The clean water tank of a floor-cleaning robot stands on four screwed feet near its sides, and its plastic floor would sag between them. Design the strip that carries the floor; four identical ones lie lengthwise under it.

Datum: the tank's front wall, on the centreline. The gap between chassis and tank floor is 12 mm. The floor is flat from 30 mm behind the wall. Holes in the chassis begin at 246 mm. Grooves in the floor leave flat lands from 27 to 83 mm and from 137 to 200 mm on either side of the centreline, one strip to each.

Tank and water weigh 64 kg; allow double for jolts, and assume that the feet carry nothing. Water and detergent get spilt here. We need 1,200 a year.

The strip fills a fixed 12 mm gap under a plastic floor that is never quite flat, so it should give a little. EPDM does that and stands water and detergent. A plain rectangle cut from 12 mm sheet needs no mould.

I make it 30 mm wide, which leaves more than 10 mm on either side in both lands, so one shape serves all four places. It is 203 mm long, out of the 216 between the start of the flat floor and the holes in the chassis.

With jolts, each strip carries 64 × 9.81 × 2 / 4 = 314 N. Over 30 × 203 mm that is 0.05 MPa, which squeezes rubber of about 4 MPa stiffness by less than 0.2 mm. The corners are rounded to 4 mm.

The part in CadQuery (millimetres):

```python
"""Tank bearer. The origin is on the chassis, 52 mm behind the tank's front wall, on the strip's own centreline; y runs to the rear."""

import cadquery as cq

TANK_FOOT = 12
BEARER_Y = (-18, 185)
BEARER_W = 30

result = (
    cq.Workplane("XY")
    .center(0, (BEARER_Y[0] + BEARER_Y[1]) / 2)
    .rect(BEARER_W, BEARER_Y[1] - BEARER_Y[0])
    .extrude(TANK_FOOT)
    .edges("|Z")
    .fillet(4)
)
```
